Under a servo's output gear we need a shaft that does two jobs: it is the gear's lower journal, and it turns the position sensor with no play. Zero is the gear's underside, z up.

- The gear offers a ground socket, 3 mm H5, 4 mm deep.
- A ball bearing with a 2.5 mm bore sits from z -7.1 to -4.6 and slides on during assembly. It takes 90 N sideways at stall.
- In between, the shaft passes a 2.9 mm hole in the deck.
- The sensor's rotor lies from z -10.1 to -7.3. Its hole suits a 1.5 mm shaft with a flat 0.5 mm from the axis.

No glue, as grease is near. The servo sells 30,000 a year.

Bending sets the material. The bearing's 90 N acts 5.85 mm below the socket, which gives 340 MPa in a 2.5 mm shaft before any notch effect. Hardened 420 stainless takes that. The shaft is turned from both ends, hardened, then ground.

Its head is 3.012 mm across, held to h5, and grips the socket by its press fit alone: the sensor needs very little torque. A 30 degree cone joins head and journal. It starts at the gear's underside and so lies wholly inside the socket, clear of the deck's hole.

The journal is 2.498 mm, a sliding fit, since the bearing has to pass over it. Below it the shaft steps down to 1.5 mm, with a flat over the last 2.5 mm that turns the rotor. Both ends and the journal's step taper at 30 degrees, to enter bearing and rotor without scraping them. The whole shaft is 13.8 mm long.

The part in build123d (millimetres):

```python
"""Sensor shaft. Z 0 is its lower end, 9.8 mm below the gear's underside; Z points up."""

from math import radians, tan
from typing import NamedTuple
from build123d import *

FUNNEL_L = 0.3
FUNNEL_ANGLE = 30
FUNNEL_SLOPE = tan(radians(FUNNEL_ANGLE))
FIRST_FACE = 0.7
SECOND_FACE = 1
THIRD_FACE = 1.45
WHEEL_GAP = 0.2
END_PLAY = 0.1
DECK, THRUST_PAD_H = 16.75, 0.1
FIRST_Z = DECK + THRUST_PAD_H
SECOND_Z = FIRST_Z + FIRST_FACE + WHEEL_GAP
THIRD_Z = SECOND_Z + SECOND_FACE + WHEEL_GAP
OUTPUT_Z = THIRD_Z + THIRD_FACE + WHEEL_GAP


class Bearing(NamedTuple):
    bore: float
    outside: float
    width: float
    inner_ring: float


LOWER_BEARING = Bearing(2.5, 7, 2.5, 3.85)
BEARING_FIT = 0.002
SENSOR_D = LOWER_BEARING.bore - BEARING_FIT
SOCKET_D, SOCKET_GRIP, SOCKET_DEPTH = 3, 0.012, 4  # the output gear's socket, which takes this shaft's head
POT_TOP = 13.3
SENSOR_KEY_D = 1.5
SENSOR_FLAT = 0.5
SENSOR_KEY_L = 2.6
SENSOR_FLAT_L = 2.5
SENSOR_Z = POT_TOP + END_PLAY - SENSOR_KEY_L
SENSOR_L = OUTPUT_Z + SOCKET_DEPTH - SENSOR_Z
SENSOR_HEAD_D, SENSOR_NECK = SOCKET_D + SOCKET_GRIP, OUTPUT_Z - SENSOR_Z  # the cone under the head lies inside the socket, clear of the deck
SENSOR_HEAD_FROM = SENSOR_NECK + (SENSOR_HEAD_D - SENSOR_D) / 2 / FUNNEL_SLOPE


def half_section(*points):
    """The (radius, height) outline of a round piece."""
    with BuildSketch(Plane.XZ) as section:
        Polygon(*points, align=None)
    return section.sketch


r, key, head, taper = SENSOR_D / 2, SENSOR_KEY_D / 2, SENSOR_HEAD_D / 2, FUNNEL_L * FUNNEL_SLOPE
with BuildPart() as shaft:
    revolve(half_section((0, 0), (key - taper, 0), (key, FUNNEL_L), (key, SENSOR_KEY_L), (r - taper, SENSOR_KEY_L), (r, SENSOR_KEY_L + FUNNEL_L),
                         (r, SENSOR_NECK), (head, SENSOR_HEAD_FROM), (head, SENSOR_L - FUNNEL_L), (head - taper, SENSOR_L), (0, SENSOR_L)))
    # The flat that turns the potentiometer
    with Locations((SENSOR_FLAT, 0, 0)):
        Box(SENSOR_D, SENSOR_D, SENSOR_FLAT_L, align=(Align.MIN, Align.CENTER, Align.MIN), mode=Mode.SUBTRACT)

result = shaft.part
```
